This shaft drives both legs of a toy through two cranks and carries a slipping clutch. Distances are along the axis from the gearbox's middle, left positive.

- Clutch gear: loose, 3.12 mm bore, from 1.4 to 4.2 mm.
- Clutch spring: 4.5 mm outside, 3.5 mm inside. It pushes the gear left with 4.4 N and needs a seat at −5.8 mm.
- Clutch hub: from 4.25 to 7.05 mm, to be stopped at 4.25.
- Crank discs: from 7.05 mm outward on each side, with blind bores 5.25 mm deep. The right one needs a stop at −7.05.
- Hub and discs have 2.95 mm bores with a flat land 0.975 mm from the axis. The cranks must stand half a turn apart.
- Bearings: round the discs, 7.2 to 8.7 mm out.
- Torque to 90 mN m at 58 rpm; side force to 74 N, 21.2 mm out, square to the flat.
- 200,000 a year.

The bores fix a 3 mm shaft. What remains is to stop, clock and drive four neighbours without extra pieces. Cold heading does this from wire with almost no waste, and C10C steel upsets well. Nickel protects it.

A collar 4.5 mm across, from −7.05 to −5.8 mm, seats the spring on one face and stops the right disc on the other.

Flats 0.5 mm deep face opposite ways, which sets the cranks half a turn apart. The left flat runs from 4.25 mm to the end. It drives both hub and disc, and its step stops the hub. The right flat ends at the collar. The shaft is 24.4 mm long, 0.1 mm short of each bore's floor, with 0.3 mm chamfers to start the presses.

The side force is the weak point. 74 N × 13.2 mm over the flatted section's 2.0 mm³ gives 490 MPa, about the yield of the worked steel. There is no reserve beyond that load.

CAD program (build123d, mm):

```python
"""Crank shaft. A flat at each end, half a turn apart, times the two cranks; the longer one also drives the clutch hub."""

from build123d import *

GAP = 0.15  # round a piece that sits in another
PIN_END = 0.3
OUTPUT_LEVELS = (1.4, 4.2)
SHAFT_D = 3
SHAFT_HALF = 12.2
SHAFT_FLAT = 0.5
SHAFT_COLLAR_D = 4.5
SHAFT_COLLAR = (-7.05, -5.8)
CASE_HALF, CASE_WALL = 8.7, 1.5


def block(x0, x1, y0, y1, z0, z1):
    return Solid.make_box(x1 - x0, y1 - y0, z1 - z0, Plane((x0, y0, z0)))


def turned(profile):
    """A body of revolution about z, from its profile of (radius, z)."""
    return Solid.revolve(Face(Wire.make_polygon([(r, 0, z) for r, z in profile])), 360, Axis.Z)


CASE_ROOM = CASE_HALF - CASE_WALL
HUB_LEVELS = (OUTPUT_LEVELS[1] + 0.05, CASE_ROOM - GAP)
CRANK_ANGLE = {1: 270, -1: 90}  # of each crank and of the flat that clocks it, from +x toward +y
SHAFT_PROFILE = [(0, -SHAFT_HALF), (SHAFT_D / 2 - PIN_END, -SHAFT_HALF), (SHAFT_D / 2, PIN_END - SHAFT_HALF), (SHAFT_D / 2, SHAFT_COLLAR[0]), (SHAFT_COLLAR_D / 2, SHAFT_COLLAR[0]),
                 (SHAFT_COLLAR_D / 2, SHAFT_COLLAR[1]), (SHAFT_D / 2, SHAFT_COLLAR[1]), (SHAFT_D / 2, SHAFT_HALF - PIN_END), (SHAFT_D / 2 - PIN_END, SHAFT_HALF), (0, SHAFT_HALF)]
SHAFT_FLATS = {1: (HUB_LEVELS[0], SHAFT_HALF), -1: (-SHAFT_HALF, SHAFT_COLLAR[0])}

with BuildPart() as part:
    add(turned(SHAFT_PROFILE))
    for side, levels in SHAFT_FLATS.items():
        add(Rot(0, 0, CRANK_ANGLE[side]) * block(SHAFT_D / 2 - SHAFT_FLAT, SHAFT_D, -SHAFT_D, SHAFT_D, *levels), mode=Mode.SUBTRACT)

result = part.part
```
